Each foot of a wall-clinging drone has two magnets, one above the other, on two load-measuring beams. A pair of these parts, one on each side, joins the beams to the craft. Datum: midway between the beams; y away from the wall, z up.

- Beams: 14 mm square at their roots, one upward and one downward from z ±1, with M3 threads in their sides at y 0, z ±7 and ±24. Beyond z ±30 they must be free to bend.
- Craft: a rib 14 mm thick, with 3.2 mm cross holes at y 23, z −64 and −22.
- Magnets at z ±111. Per foot, the upper pulls toward the wall with 60 N, the lower is pushed back with 52 N, and 22 N of weight hangs on them.
- The two feet are lined up on a flat plate before tightening.
- Leads run between the pair, behind the beams.
- 100 a year; light, for outdoor use.

All the forces lie in the plane of the plate, so a flat sheet does the work. I rout it from 2 mm phenolic laminate.

About the middle of the two rib screws, the magnets' forces less the weight's share come to about 12 N m a foot, or 6 N m a plate. Over the 42 mm between the screws that is about 140 N each, and 140/(3 × 2) = 23 MPa of bearing on the hole. The beams' screws are only 17 mm apart and press harder: the upper magnet's 60 N puts 60 × (111 − 7)/17 = 367 N on the two plates' holes at z 24, so 184 N a plate and 184/(3 × 2) = 31 MPa. The laminate bears over 100 MPa edgewise.

Four 3.2 mm holes clamp both beam roots in line, and two more take the rib's screws. Their clearance lets the foot be set against the flat plate before it is tightened.

The outline is widest, out to y 31.5, at the rib, and tapers upward to a top at z 88. A window behind the beam roots saves weight where the plate is wide. All corners have a 2 mm radius. The beams' thinner free ends don't touch the plates.

The part in build123d (millimetres):

```python
"""Cheek."""

from build123d import *

M3_CLEAR = 3.2
BEAM_FIXED = (7, 24)
CHEEK_T = 2
CHEEK = [(-7, -59), (15, -59), (15, -71), (31.5, -71), (31.5, -39), (13, 80), (5, 88), (-7, 88)]  # y, z
CHEEK_BOLTS = ((23, -64), (23, -22))
CHEEK_WINDOW = [(11, -8), (22, -8), (15.8, 32), (11, 32)]
SIDES = (1, -1)

with BuildPart() as cheek:
    with BuildSketch() as plan:
        Polygon(*CHEEK, align=None)
        fillet(plan.vertices(), 2)
        with Locations(*CHEEK_BOLTS, *[(0, s * z) for s in SIDES for z in BEAM_FIXED]):
            Circle(M3_CLEAR / 2, mode=Mode.SUBTRACT)
    extrude(amount=CHEEK_T)
    with BuildSketch() as window:
        Polygon(*CHEEK_WINDOW, align=None)
        fillet(window.vertices(), 2)
    extrude(amount=CHEEK_T, mode=Mode.SUBTRACT)

result = cheek.part
```
